Close the back of a robot's wrist joint, over its drive board and cables. People may touch or bump into it. The z axis is the joint's, measured from the nose.

The housing ends in a slanted rim. Seen along z it is two half circles of radius 50, round x = 0 and x = -32, joined by straight sides. It stands at z = 142 at x = 50 and falls to 88 at x = -82. A foam seal there needs a gap of 1.35 mm. Three M3 threads point along z, in round seats of 11 mm: one at (39, 0, 133.4), two at (-48.5, ±35.3, 97.6). Cables rise to z = 175.

Fitters remove the part for every repair. The joint is IP54. Annual quantity 400.

A light shell that gets bumped and taken off often suits ABS, moulded with a 2.8 mm wall. The top lies at z = 180, so its inside is 2 mm above the cables. A 12 mm radius runs round the top edge for people's sake.

The screws must reach seats deep inside, so each has a well that is open at the top. The well's foot stands on the housing's seat and acts as a stop: the foam gets its 1.35 mm gap however hard the screw is turned. The floor under each screw head is 2.8 mm. ABS creeps under load, so M3 gets only 0.2 N m, with a nylon patch against loosening, since liquid locker attacks ABS.

Walls and wells all draw along z with 1° of draft, so the mould needs no slides. The feet are 0.9 mm smaller than their seats, which allows for uneven shrinkage.

CAD program (build123d, mm):

```python
"""Small cap."""

import math
from build123d import *

SEAM = 1  # running gap at each nose
CLEARANCE = {3: 3.4, 4: 4.5, 5: 5.5, 6: 6.6, 8: 9, 10: 11, 14: 15.5}
HEAD = {3: (5.5, 2.5), 4: (7, 3), 5: (8.5, 4), 6: (10, 5), 8: (13, 6), 10: (16, 8), 14: (21, 12)}  # diameter, key
JOINT_SIZES = dict(
    name=("Large", "Medium", "Small"),
    r=(100, 80, 50),  # nose and barrel
    bulge=(44, 46, 32),  # the barrel stands out this far opposite the neck
    step=(40, 37, 21),  # where the bulge begins
    step_round=(8, 7, 4),
    neck_z=(138, 98, 74),
    neck=(118, 103, 73),  # axis to the neck's mouth
    neck_r=(98, 78, 48.5),
    neck_blend=(8, 7, 5),
    rim_low=(178, 156, 88),  # slanted rim at the end of the bulge
    rim_high=(260, 216, 142),  # and over the neck
    top=(300, 264, 180),
    cap_round=(22, 26, 12),
    cap_inset=(15, 15, 11),  # cap screws from the outside
    cap_m=(4, 4, 3),
    band=(0, 0, 26),  # length of the reducer case that shows as a ring
    wall=(6, 5, 4.5),
    pilot=(180, 140, 88),  # neck joint: pilot, its depth, tapped web, cable hole, screws, dowel
    pilot_depth=(12, 10, 6),
    web=(14, 14, 11),
    neck_hole=(120, 72, 32),
    neck_pcd=(160, 116, 75),
    neck_m=(8, 6, 5),
    dowel=((8, 16), (6, 16), (4, 10)),
    dowel_r=(80, 46, 29.5),
    dowel_angle=(108, 90, 90),
    flange_web=(7, 7, 6),  # output flange: under the neck screws' heads; mouth, floor and depth of its hollow
    flange_hollow=((128, 96, 12), (76, 66, 10), (50, 42, 10)),
    race=((120, 180, 25), (80, 120, 16), (50, 80, 13)),  # crossed roller bearing with a split outer ring: bore, outside, width
    race_rollers=((148.5, 9.5), (99, 6.1), (64.3, 4.9)),  # their circle and diameter
    race_static=(100, 42.1, 20.9),  # kN; a third of it is a tilting moment of 2,470, 690 and 220 N m
    race_grams=((1506, 1114), (402, 298), (157, 113)),
    nut=((184, 1.5), (124, 1.5), (83, 1)),  # thread of the nut that shuts the outer ring
    seal=((140, 160, 10), (95, 110, 8), (60, 72, 7)),  # nose seal, in that nut: bore, outside, width
    case=((192, 44), (150, 15), (93, 9)),  # collar of the reducer case: diameter, end
    nose_depth=(50, 17, 11),  # its bore in the nose
    out_web=(6, 4, 3),  # reducer output behind the inner ring
    gear_size=(50, 40, 25),  # strain wave component set, cup type, high torque, with the sizes of the CSG-2A series
    ratio=(160, 120, 120),
    gear_torque=((688, 1534), (382, 802), (87, 217)),  # rated and repeated peak, N m
    gear_grams=((1600, 640, 960), (850, 340, 510), (210, 84, 126)),
    spline=((170, 22), (135, 17), (85, 10)),  # circular spline: outside, width
    spline_pcd=(150, 120, 75),
    spline_screw=((8, 40), (6, 30), (4, 20)),
    cup=(33, 28.5, 22),  # flexspline: its face to the circular spline's; outside, bore and thickness of its boss
    boss=((80, 40, 10.5), (64, 32, 8.5), (40, 20, 5.5)),
    out_pcd=(60, 50, 30),
    out_screw=((14, 55), (10, 40), (6, 30)),
    in_pcd=(42, 42, 28),  # wave generator, with the plain bored plug that is sold for hollow shafts
    in_screw=((4, 25), (4, 20), (3, 12)),
    tube_seal=((28, 35, 4), (28, 35, 4), (16, 22, 3)),
    cover=((180, 13, 2), (146, 10, 2), (90, 7, 5)),  # gear cover: outside, thickness of its rim, height of its spigot
    front_bearing=("Large", "Large", "Medium"),  # the rotor's bearing in it is the rear one of that size
    motor=((150, 25), (115, 25), (70, 18)),  # frameless motor: diameter, stack
    motor_torque=((9, 25), (4.3, 12), (1.25, 3.5)),  # all day and peak, N m
    motor_kt=(0.155, 0.14, 0.14),  # N m an ampere, wound for 48 V
    motor_grams=((877, 710, 603), (549, 370, 367), (165, 105, 92)),
    motor_gap_d=(116, 87, 51),
    motor_bore=(98, 72, 40),
    motor_rim=(3, 2.8, 2),
    motor_coil=(7.5, 6.5, 5),  # end windings
    motor_slots=(36, 24, 18),
    motor_poles=(42, 28, 20),
    tail=(157, 124, 77),  # motor housing: over the stator, flange, and the screws that hold it on the gear cover
    mount=(5, 4, 3),
    motor_screw=((3, 12), (3, 12), (3, 8)),
    shelf=(10, 8, 7),  # the housing's shelf that the drive is screwed to from under the cap
    mount_pcd=(168, 134, 84),
    mount_screw=((6, 25), (5, 20), (3, 16)),
    bearing=((50, 65), (35, 47), (25, 37)),  # rear rotor bearing
    bearing_name=("6810", "6807", "6805"),
    shaft_bore=(43, 30, 18),
    shaft_flats=(48, 33.5, 23.5),
    tube=((28, 22), (28, 22), (16, 12)),  # cable tube: outside, bore, and how far it stands out of the output flange
    tube_out=(0, -6, 7),
    tube_bearing=((25, 32), (25, 32), (15, 21)),  # behind its code ring
    tube_bearing_name=("6705", "6705", "6702"),
    brake=((100, 32), (87, 27), (56, 18)),  # spring brake: diameter, length
    brake_torque=(9, 5, 1.5),
    brake_grams=((1050, 150), (720, 90), (215, 25)),
    brake_pcd=(90, 76, 48),
    brake_screw=((4, 40), (4, 35), (3, 25)),
    code_d=(72, 56, 36),  # encoder rings
    code_width=(6, 6, 5),
    post_r=(55, 55, 34),  # posts of the reader
    pillar_r=(56, 56, 33.5),  # pillars of the heat plate
    pillar=((5, 10), (5, 10), (4, 7)),  # thread, across flats
    pillar_screw=((5, 12), (5, 12), (4, 12)),
    board=("Large", "Large", "Small"),
    leads=((4, 5), (3.3, 5), (2.2, 4)),  # two PTFE power cores of 6, 4 and 1.5 mm2, and the bus cable, all for 360 degrees of twist a metre
    neck_way=((66, 29), (62, 26), (39.5, 14)),  # where these pass the board on their way to the neck
    neck_riser=(85, 70, 43),  # and where they turn between motor and web
    motor_wire=(4, 3.3, 1.8),  # two PTFE wires a phase, of 6, 4 and 1 mm2, and their hole in the motor housing
    lead_hole=(13.5, 11, 6.5),
)
GEAR_EFFICIENCY = 0.7
RACE_UNDER = 0.04  # an inner ring is up to 0.075 under its width
RACE_NIP = 0.04
FRONT_LIP = 2
JOURNAL_PILOT = 3
BEARING_WIDTH = 7
WAVE_SPRING = 1
BEARING_LIP = 3
MAGNET_OVERHANG = 2
ROTOR_HUB = 10
COIL_GAP = 1.5
TUBE_BEARING_WIDTH, TUBE_BEARING_LIP = 4, 2
HEAT_PLATE_OVER_READER = 10
STANDOFF = (3, 10)
BOARD = 1.6
READER_GAP = 1.5  # code ring to the reading board
CAP_WALL, CAP_DRAFT, CAP_SCREW_ANGLE = 2.8, 1, 115
WELL_FLOOR = 2.8
WELL_WALL = 1.8
WELL_FLOAT = 0.5  # more room in the wells' sinks, for the scatter of the cap's shrinkage
GASKET_GAP = 1.35
COVER_SCREWS = 82
COVER_X = -12
COVER_OPENING = 66
COVER_PILOT = 2.3
COVER_BOSS = 11
COVER_OPENING_ROUND, COVER_SEAL = 10, 5  # the foam round the opening is this wide


class JointSize:
    """One column of JOINT_SIZES, and the heights along the axis that follow from it."""

    def __init__(self, column):
        self.__dict__.update({name: values[column] for name, values in JOINT_SIZES.items()})
        self.rim_slope = math.atan2(self.rim_high - self.rim_low, 2 * self.r + self.bulge)
        self.neck_floor = self.neck - self.pilot_depth
        self.neck_back = self.neck_floor - self.web
        self.floor = self.step + self.wall
        self.reach_out = self.pilot_depth + self.band + SEAM  # output flange's face to the nose
        self.flange = self.flange_web + self.neck_m
        self.nut_start = self.flange + SEAM - self.reach_out
        self.race_start = self.nut_start + self.seal[2]
        self.race_middle, self.race_end = self.race_start + self.race[2] / 2, self.race_start + self.race[2]
        self.race_seat = (self.race[2] - RACE_UNDER) / 2 - RACE_NIP  # length of each half of the inner ring's seat
        self.cup_face = self.race_end + self.out_web
        self.washer_z = self.cup_face + self.boss[2]
        self.teeth = self.gear_size * 2.54
        self.cup_wall = round(0.012 * self.teeth, 1)
        self.spline_start = self.cup_face + self.cup
        self.spline_end = self.spline_start + self.spline[1]
        self.journal = JOINT_SIZES["bearing"][JOINT_SIZES["name"].index(self.front_bearing)]
        self.front_z = self.spline_end + FRONT_LIP
        self.shaft_start = self.front_z - JOURNAL_PILOT
        self.rim_end = self.spline_end + self.cover[1]
        self.cover_end = self.rim_end + self.cover[2]
        self.seat = self.rim_end + self.mount
        self.room_d, self.shelf_bore = self.cover[0] + 1, self.tail + 1
        self.stack_start = self.cover_end + COIL_GAP + self.motor_coil
        self.magnet_start = self.stack_start - MAGNET_OVERHANG
        self.hub_end = self.magnet_start + ROTOR_HUB
        self.stack_end = self.stack_start + self.motor[1]
        self.magnet_end = self.stack_end + MAGNET_OVERHANG
        self.coil_end = self.stack_end + self.motor_coil
        self.bearing_z = self.magnet_end + 7
        self.hub_z = self.bearing_z + BEARING_WIDTH
        self.rear = self.hub_z + WAVE_SPRING + BEARING_LIP
        self.motor_code = self.rear + self.brake[1] + 0.5
        self.shaft_end = self.motor_code + self.code_width
        self.reader = self.shaft_end + READER_GAP
        self.output_code = self.reader + BOARD + READER_GAP
        self.plate_z = self.reader + HEAT_PLATE_OVER_READER
        self.tube_bearing_z = self.plate_z + TUBE_BEARING_LIP
        self.tube_start, self.tube_end = -self.reach_out - self.tube_out, self.tube_bearing_z + TUBE_BEARING_WIDTH
        self.tube_seat = self.tube_bearing[0]
        self.board_z = self.plate_z + STANDOFF[1]
        self.lead_r = max(self.brake[0] + self.lead_hole, self.motor[0] - 2 * self.motor_rim - self.lead_hole) / 2
        self.joint_torque = [min(gear, int(motor * self.ratio * GEAR_EFFICIENCY)) for gear, motor in zip(self.gear_torque, self.motor_torque)]
        self.amps = [round(torque / self.ratio / GEAR_EFFICIENCY / self.motor_kt) for torque in self.joint_torque]
        self.lug_d = HEAD[self.cap_m][0] + 1 + 2 * WELL_WALL + 0.4  # seat for the foot of a cap's well
        self.sink_d = self.lug_d + WELL_FLOAT
        reach, turn = self.r - self.cap_inset, math.radians(CAP_SCREW_ANGLE)
        spots = [(reach, 0)] + [(reach * math.cos(turn) - self.bulge, side * reach * math.sin(turn)) for side in (1, -1)]
        self.lugs = [(x, y, round(self.rim_z(x - self.lug_d / 2) - 2, 1)) for x, y in spots]

    def rim_z(self, x):
        return self.rim_high - (self.r - x) * math.tan(self.rim_slope)

    def rim(self, above=0):
        return Plane((0, 0, self.rim_z(0)), x_dir=(math.cos(self.rim_slope), 0, math.sin(self.rim_slope)),
                     z_dir=(-math.sin(self.rim_slope), 0, math.cos(self.rim_slope))).offset(above)

    def neck_face(self):
        return Plane((self.neck_floor, 0, self.neck_z), x_dir=(0, 0, 1), z_dir=(1, 0, 0))


LARGE, MEDIUM, SMALL = SIZES = [JointSize(column) for column in range(3)]
DOWN = (Align.CENTER, Align.CENTER, Align.MAX)


def grid_of(wide, long, z=0):
    return [(x * wide / 2, y * long / 2, z) for x, y in ((1, 1), (-1, 1), (-1, -1), (1, -1))]


def chamfered(corners):
    """The points of an outline of (diameter, z) or (diameter, z, chamfer), as (radius, z)."""
    points = []
    for k, (d, z, *size) in enumerate(corners):
        if not size:
            points.append((d / 2, z))
            continue
        for d2, z2, *_ in (corners[k - 1], corners[(k + 1) % len(corners)]):
            share = size[0] / math.hypot((d2 - d) / 2, z2 - z)
            points.append((d / 2 + (d2 - d) / 2 * share, z + (z2 - z) * share))
    return points


def half_section(corners):
    """The sketch that a round piece is revolved from."""
    with BuildSketch(Plane.XZ) as sketch:
        with BuildLine():
            Polyline(*chamfered(corners), close=True)
        make_face()
    return sketch.sketch


def oval_body(bulge, corners):
    """A body on a stadium, from x = 0 to -bulge, whose side has the corners (r, z) or (r, z, round)."""
    with BuildSketch(Plane.XZ) as side:
        with BuildLine():
            Polyline((0, corners[0][1]), *[corner[:2] for corner in corners], (0, corners[-1][1]), close=True)
        make_face()
        for r, z, *size in corners:
            if size:
                fillet(side.vertices().sort_by_distance((r, z, 0))[0], size[0])
    with BuildPart() as body:
        revolve(Rot(0, 0, -90) * side.sketch, Axis.Z, 180)
        revolve(Pos(-bulge, 0, 0) * Rot(0, 0, 90) * side.sketch, Axis((-bulge, 0, 0), (0, 0, 1)), 180)
        for turn in (90, -90):
            extrude(Rot(0, 0, turn) * side.sketch, bulge, dir=(-1, 0, 0))
    return body.part


def cap_body(J, inset=0):
    """The cap's outside, or its inside at a wall's inset; both run on below the rim."""
    taper, low = math.tan(math.radians(CAP_DRAFT)), J.rim_low - 20
    return oval_body(J.bulge, [(J.r - inset + 20 * taper, low - inset),
                               (J.r - inset - (J.top - inset - J.rim_low) * taper, J.top - inset, J.cap_round - inset)])


def cap_well(J, lug, outside):
    """A screw's well as the tube's outside, or as its bore with the screw's hole."""
    x, y, z = lug
    taper, bore = math.tan(math.radians(CAP_DRAFT)), HEAD[J.cap_m][0] + 1
    if outside:
        corners = [(0, z), (bore + 2 * WELL_WALL, z), (bore + 2 * WELL_WALL + 2 * (J.top - z) * taper, J.top), (0, J.top)]
    else:
        hole, floor = CLEARANCE[J.cap_m], z + WELL_FLOOR
        corners = [(0, z), (hole, z), (hole + 0.1, floor), (bore, floor), (bore + 2 * (J.top + 1 - floor) * taper, J.top + 1), (0, J.top + 1)]
    with BuildPart() as well:
        revolve(Pos(x, y, 0) * half_section(corners), Axis((x, y, 0), (0, 0, 1)))
    return well.part


def cover_screw_spots(z=0):
    return [(x + COVER_X, y, z) for x, y, _ in grid_of(COVER_SCREWS, COVER_SCREWS)]


def cover_opening(grown=0):
    with BuildSketch() as sketch:
        RectangleRounded(COVER_OPENING + 2 * grown, COVER_OPENING + 2 * grown, COVER_OPENING_ROUND + grown)
    return sketch.sketch


J = SMALL

with BuildPart() as part:
    add(cap_body(J))
    add(cap_body(J, CAP_WALL), mode=Mode.SUBTRACT)
    split(bisect_by=J.rim(GASKET_GAP), keep=Keep.TOP)
    for lug in J.lugs:
        add(cap_well(J, lug, True) & cap_body(J, CAP_WALL / 2))
        add(cap_well(J, lug, False), mode=Mode.SUBTRACT)
    if J is LARGE:  # opening, seat for the foam and bosses of the service cover
        with Locations(*cover_screw_spots(J.top - 1)):
            Cone(2.8, 3, COVER_BOSS + 1, align=DOWN)
        with Locations(*cover_screw_spots(J.top)):
            Cone(COVER_PILOT / 2 - 0.05, COVER_PILOT / 2 + 0.05, COVER_BOSS, align=DOWN, mode=Mode.SUBTRACT)
        for grown, deep, mode in ((COVER_SEAL + 2, CAP_WALL + GASKET_GAP, Mode.ADD), (COVER_SEAL + 0.3, GASKET_GAP, Mode.SUBTRACT),
                                  (0, CAP_WALL + GASKET_GAP, Mode.SUBTRACT)):
            extrude(Pos(COVER_X, 0, J.top) * cover_opening(grown), -deep, mode=mode)

result = part.part
```
